A servo motor's rotor core is stacked in the press from 88 interlocking sheets. The top one closes the stack and must not catch the next core.

- It continues the plain sheets' outline: 70.5 mm across, with ten ribs 1.7 mm wide and 0.8 mm high between the magnets, the first at 18°.
- Bore 33.96 mm for a 34 mm shaft seat. A tab at 0°, 4.9 mm wide, reaches in to radius 15.2 for the keyway.
- Ten 7 mm lightening holes on a 51 mm circle, the first at 0°.
- Five pegs of the sheet below, 2 mm wide and 0.3 mm high, stand on a 64 mm circle at 0°, 72°, 144°, 216° and 288°.
- Peg and hole positions differ by up to about 0.1 mm.
- After stacking, the core is pressed on the shaft under a plate, then balanced.
- One per motor, 20,000 a year.

Five pegs and five close holes would jam as soon as two positions disagree, so I choose which pegs may locate the sheet.

The hole at 72° is 2 mm and fixes the sheet in place. One of the two pegs farthest from it is at 288°, 61 mm away, and there a 2 x 2.4 mm slot points back at the first hole. Over that distance a small error at the slot turns the sheet very little, so ribs and tab stay in line. The other three holes are 2.4 mm, 0.2 mm clear each way, which covers the expected 0.1 mm.

The holes go right through the 0.5 mm sheet, and there are no pegs on top, so the next core cannot lock on. The narrowest web, between a clear hole and a lightening hole, is 1.8 mm, enough to punch cleanly. The strip is M400-50A like the rest of the core. Shaft, key and plate hold the sheet in service.

CAD program (OpenSCAD, mm):

```openscad
// Rotor end lamination.

$fn = 96;
RIM_FN = 360;  // for the rim and the bore

SHEET = 0.5;
INTERLOCK_D = 2;
INTERLOCK_PLAY = 0.4;  // in an end sheet's clear holes, and along its slot
POLES = 10;
ROTOR_D = 77;
BAND_T = 0.25;
MAGNET_T = 3;
CORE_D = ROTOR_D - 2 * (BAND_T + MAGNET_T);
CORE_SEAT_D = 34;
CORE_PRESS = 0.04;
RIB_W = 1.7;
RIB_H = 0.8;
ROTOR_INTERLOCK_PCD = 64;
KEYWAY_W = 5;
KEYWAY_DEPTH = 2;
LIGHTENING_D = 7;  // they bring the rotor to 12 kg cm2
LIGHTENING_PCD = 51;

function polar(radius, angle) = radius * [cos(angle), sin(angle)];

function bolt_circle(radius, first, count = 4) =
    [for (k = [0 : count - 1]) polar(radius, first + 360 / count * k)];

ROTOR_INTERLOCKS = bolt_circle(ROTOR_INTERLOCK_PCD / 2, 0, POLES / 2);

module rounded_rectangle(width, height, radius) {
    offset(r = radius)
        square([width - 2 * radius, height - 2 * radius], center = true);
}

// An end sheet's tight hole; its slot, which points at that hole from the farthest peg; its clear holes.
module end_holes(interlocks) {
    tight = interlocks[1];
    far = interlocks[4];
    along = (far - tight) / norm(far - tight) * INTERLOCK_PLAY / 2;

    translate(tight)
        circle(d = INTERLOCK_D);
    hull()
        for (side = [-1, 1])
            translate(far + side * along)
                circle(d = INTERLOCK_D);
    for (i = [0, 2, 3])
        translate(interlocks[i])
            circle(d = INTERLOCK_D + INTERLOCK_PLAY);
}

// The core's bore, with a tab that keys it to the shaft.
module rotor_bore() {
    difference() {
        circle(d = CORE_SEAT_D - CORE_PRESS, $fn = RIM_FN);
        translate([CORE_SEAT_D / 2, 0])
            rounded_rectangle(2 * KEYWAY_DEPTH - 0.4, KEYWAY_W - 0.1, 0.4);
    }
}

// The core's rim, with a low rib between each two magnets.
module rotor_outline() {
    circle(d = CORE_D, $fn = RIM_FN);
    for (k = [0 : POLES - 1])
        rotate(180 / POLES + 360 / POLES * k)
            translate([CORE_D / 2, 0])
                rounded_rectangle(2 * RIB_H, RIB_W, 0.3);
}

LIGHTENING = bolt_circle(LIGHTENING_PCD / 2, 0, POLES);

module rotor_sheet() {
    difference() {
        rotor_outline();
        rotor_bore();
        for (p = LIGHTENING)
            translate(p)
                circle(d = LIGHTENING_D);
    }
}

linear_extrude(SHEET)
    difference() {
        rotor_sheet();
        end_holes(ROTOR_INTERLOCKS);
    }
```
